This plate closes the back of a robot's base and carries its electrical connections. Datum: middle of the base and floor; x across, to the left as seen from behind the robot, y up.

- Base face: 266 mm wide, y = 26 to 260, round an opening of x = ±113 and y = 44 to 242, with M5 threads at x = ±122 (y = 36, 143, 250) and x = ±40 (y = 36, 250).
- Motor connector at (30, 70): body 80 × 32 mm behind the flange, flange 113 × 43 mm, four M4 screws on 103 × 32 mm.
- Converter unit at (−18, 146): backing plate 182 × 108 mm, four M4 screws on 172 × 70 mm. Its sockets and leads reach inward.
- M6 earth stud at (−70, 66); M5 cable clamp inside at (80, 150).
- The motor connector must come out with all its cables attached, bundle up to 20 mm wide where it passes.
- The plate is part of the earth path.
- Yearly need: 400.

The hard requirement is getting a wired connector in and out. Its 113 × 43 mm flange cannot pass its own 82 × 34 mm window, so I make the converter's window 160 × 92 mm and join the two with a 24 mm slot. The connector goes through the large window, its cables slide down the slot, and it seats in its own. The converter's backing plate and the connector's flange then cover nearly all of the slot.

The plate is 262 × 231 mm, within the base's face. I cut it by laser from 4 mm S235, then drill and tap it in a jig. At 4 mm an M4 thread has more than five turns and the M6 earth stud four, so no loose nuts are needed for the screws. Zinc plating protects the steel and still conducts at the earth stud, which paint would not. Ten 5.5 mm holes fix it to the base.

CAD program (build123d, mm):

```python
"""Connector plate. Its outer face lies on z = 0, and z points into the base."""

import math
from dataclasses import dataclass
from build123d import *

PX = (1, 0, 0)
PY = (0, 1, 0)
PZ = (0, 0, 1)
ORIGIN = (0, 0, 0)
SIDES = (-1, 1)
LEAD = 0.5  # lead-in chamfer of seats and spigots
PITCH = {3: 0.5, 4: 0.7, 5: 0.8, 6: 1, 8: 1.25, 10: 1.5, 12: 1.75, 16: 2, 20: 2.5}  # ISO 261
CLEAR = {3: 3.4, 4: 4.5, 5: 5.5, 6: 6.6, 8: 9, 20: 22}  # ISO 273


def on(at, way, turn=0):
    """The plane through a point, square to a direction, turned about it."""
    plane = Plane(at, x_dir=Vector(PY if abs(way[0]) > 0.9 else PX).project_to_plane(Plane(ORIGIN, z_dir=way)), z_dir=way)
    return Plane(plane.location * Rot(0, 0, turn))


def put(at, way, turn=0):
    return on(at, way, turn).location


def polar(radius, angle):
    return radius * math.cos(math.radians(angle)), radius * math.sin(math.radians(angle))


def spot(place, *point):
    """A point of a placed frame, in the frame's parent."""
    return tuple((place * Pos(*point)).position)


def ring(at, way, pcd, angles):
    """Points on a pitch circle: at these angles, or so many at even steps that straddle the first axis."""
    if isinstance(angles, int):
        angles = [(k + 0.5) * 360 / angles for k in range(angles)]
    return [spot(put(at, way), *polar(pcd / 2, a), 0) for a in angles]


def outline(corners, plane=Plane.XY):
    """A polygon; a third number rounds that corner."""
    with BuildSketch(plane) as sketch:
        Polygon(*[c[:2] for c in corners], align=None)
        for u, v, radius in (c for c in corners if len(c) > 2):
            fillet(sketch.vertices().sort_by_distance((u, v, 0))[0], radius)
    return sketch.sketch


def box(u0, u1, v0, v1, *radius):
    return [(u0, v0, *radius), (u1, v0, *radius), (u1, v1, *radius), (u0, v1, *radius)]


def centred(width, height, *radius):
    return box(-width / 2, width / 2, -height / 2, height / 2, *radius)


def raised(sketch, way, height, draft=0, mode=Mode.ADD):
    """Extrudes a sketch along a direction, with draft."""
    face = sketch.faces()[0]
    prism = extrude(face, amount=height, dir=way, mode=Mode.PRIVATE).solid()
    if draft:
        walls = [wall for wall in prism.faces() if abs(wall.normal_at().dot(Vector(way))) < 0.01]
        prism = prism.draft(walls, Plane(face.center(), z_dir=way), draft)
    add(prism, mode=mode)


def turned(profile, at=ORIGIN, way=PZ, mode=Mode.ADD):
    """Revolves corners (diameter, height, radius) about an axis."""
    plane = on(at, way)
    half = outline([(c[0] / 2, *c[1:]) for c in profile], Plane(plane.origin, x_dir=plane.x_dir, z_dir=-plane.y_dir))
    revolve(half.faces(), Axis(at, way), mode=mode)


@dataclass(frozen=True)
class Holes:
    """Holes from points on a face that looks along way: plain, "tap" or "ream". A seat (diameter, height) is cleared above each."""

    name: str
    spots: list
    way: tuple
    d: float
    depth: float
    kind: str = "plain"
    through: bool = False
    seat: tuple = ()
    fine: float = 0
    runout: int = 3  # pitches that the drill goes beyond a blind thread

    @property
    def pitch(self):
        return self.fine or PITCH[self.d]

    @property
    def drill(self):
        return {"plain": self.d, "ream": self.d - 0.2}.get(self.kind) or round(self.d - self.pitch + 0.01, 1)

    @property
    def drilled(self):
        return self.depth + (0 if self.through or self.kind == "plain" else 1 if self.kind == "ream" else self.runout * self.pitch)

    def places(self, lift=0):
        return [put(at, self.way) * Pos(0, 0, lift) for at in self.spots]

    def cutters(self):
        profile = [(0, self.seat[1]), self.seat, (self.seat[0], 0), (self.d, 0)] if self.seat else [(0, 1), (self.d, 1)]
        profile += [(self.d, -self.depth)]
        if self.drilled > self.depth:
            profile += [(self.drill, -self.depth), (self.drill, -self.drilled)]
        point = 0 if self.through else self.drill / 2 * math.tan(math.radians(20))
        with BuildPart() as cutter:
            turned([*profile, (0, -self.drilled - point)])
        return [place * cutter.part for place in self.places()]


@dataclass(frozen=True)
class Seat:
    """A round machined face or bore, from its floor up along way. It is open within cored; a fit has a lead-in; an island stays."""

    name: str
    at: tuple
    way: tuple
    d: float
    height: float
    cored: float = 0
    fit: bool = False
    island: float = 0
    undercut: bool = False

    def cutters(self):
        mouth = [(self.d, self.height - LEAD), (self.d + 2 * LEAD, self.height)] if self.fit else [(self.d, self.height)]
        with BuildPart() as cutter:
            turned([(self.island, 0), (self.d, 0), *mouth, (self.island, self.height)], self.at, self.way)
        return [cutter.part]


@dataclass(frozen=True)
class Flat:
    """A pad that is milled flat: the middle of the finished face, its extent, the stock above it, and the corners that the cutter leaves."""

    name: str
    at: tuple
    way: tuple
    length: float
    width: float
    height: float
    corner: float = 0
    turn: float = 0

    def sketch(self):
        return outline(centred(self.length, self.width, *[self.corner] * bool(self.corner)), on(self.at, self.way, self.turn))

    def cutters(self):
        with BuildPart() as cutter:
            raised(self.sketch(), self.way, self.height)
        return [cutter.part]


@dataclass(frozen=True)
class BackFace:
    """The seats of screws in four pockets behind a flange. A disc cutter reaches round the rim, and sweeps an arc in each pocket."""

    at: tuple
    way: tuple  # toward the spindle
    pcd: float
    d: float = 45
    width: float = 4
    neck: float = 12
    inset: float = 6.3  # of the cutter's edge from the pitch circle
    sweep: float = 33
    name: str = "screw seats"

    @property
    def path_r(self):
        return (self.pcd + self.d) / 2 - self.inset

    def arcs(self):
        return [(a - self.sweep / 2, a + self.sweep / 2) for a in range(45, 360, 90)]

    def cutters(self):
        with BuildPart() as cutter:
            with BuildSketch(on(self.at, self.way)):
                for start, _ in self.arcs():
                    SlotArc(Edge.make_circle(self.path_r, start_angle=start, end_angle=start + self.sweep), self.d)
            extrude(amount=-self.width)
        return cutter.solids()


@dataclass(frozen=True)
class Notch:
    """A V groove of 120 degrees that marks an axis's zero, in a face that looks along way."""

    at: tuple
    way: tuple
    turn: float = 0
    length: float = 8
    depth: float = 1
    name: str = "zero notch"

    def ends(self):
        return ring(self.at, self.way, self.length, (self.turn, self.turn + 180))

    def cutters(self):
        plane, half = on(self.at, self.way, self.turn), (self.depth + 0.2) * math.tan(math.radians(60))
        with BuildPart() as cutter:
            raised(outline([(0, -self.depth), (half, 0.2), (-half, 0.2)], Plane.YZ.offset(-self.length / 2)), PX, self.length)
            for side in SIDES:
                x = side * self.length / 2
                revolve(outline([(0, -self.depth), (-side * half, 0.2), (0, 0.2)], Plane.YZ.offset(x)).faces(), Axis((x, 0, 0), PZ), 180)
        return [plane.location * cutter.part]


def machine(*features):
    """Cuts faces and bores, then holes."""
    for kinds in ((Flat, Seat, BackFace), (Holes, Notch)):
        if cutters := [cutter for feature in features if isinstance(feature, kinds) for cutter in feature.cutters()]:
            add(cutters, mode=Mode.SUBTRACT)


PLATE_SPOTS = [(y, z) for y in (-122, 122) for z in (36, 143, 250)] + [(y, z) for y in (-40, 40) for z in (36, 250)]


def flat_piece(shape, thick, holes, windows=()):
    """A plate with round holes (diameter, places) and windows."""
    with BuildPart() as plate:
        with BuildSketch():
            add(shape)
            for window in windows:
                add(window, mode=Mode.SUBTRACT)
            for d, spots in holes:
                with Locations(*[at[:2] for at in spots]):
                    Circle(d / 2, mode=Mode.SUBTRACT)
        extrude(amount=thick, dir=PZ)
    return plate.part


PLATE_THICK = 4
PLATE = box(-131, 131, 27.5, 258.5, 5)
BOX_AT = (-18, 146)
BOX_WINDOW = centred(160, 92, 3)
SOCKET_PLATE_SPOTS = [(i * 86, j * 35) for i in SIDES for j in SIDES]
MOTOR_SOCKET_AT, MOTOR_SOCKET, MOTOR_SOCKET_SCREWS = (30, 70), (82, 34), (103, 32)  # size 16 B bulkhead housing
CABLE_GATE = 24  # the made-up connector goes out through the box's window, and its cables down this slot to their own
EARTH_AT, LEAD_CLAMP_AT = (-70, 66), (80, 150)


def shifted(spots, by):
    return [(c[0] + by[0], c[1] + by[1], *c[2:]) for c in spots]


SOCKET_SPOTS = shifted([(i * MOTOR_SOCKET_SCREWS[0] / 2, j * MOTOR_SOCKET_SCREWS[1] / 2) for i in SIDES for j in SIDES], MOTOR_SOCKET_AT)
PLATE_THREADS = [
    Holes(name, [(*at, PLATE_THICK) for at in spots], PZ, d, PLATE_THICK, "tap", True)
    for name, spots, d in (("motor connector", SOCKET_SPOTS, 4), ("earth screw", [EARTH_AT], 6), ("socket plate", shifted(SOCKET_PLATE_SPOTS, BOX_AT), 4), ("lead clamp", [LEAD_CLAMP_AT], 5))
]


def connector_blank():
    windows = [outline(shifted(BOX_WINDOW, BOX_AT)), outline(shifted(centred(*MOTOR_SOCKET, 2), MOTOR_SOCKET_AT))]
    windows.append(outline(shifted(box(-CABLE_GATE / 2, CABLE_GATE / 2, 0, BOX_AT[1] - MOTOR_SOCKET_AT[1]), MOTOR_SOCKET_AT)))
    return flat_piece(outline(PLATE), PLATE_THICK, [(CLEAR[5], PLATE_SPOTS)], windows)


with BuildPart() as plate:
    add(connector_blank())
    machine(*PLATE_THREADS)

result = plate.part
```
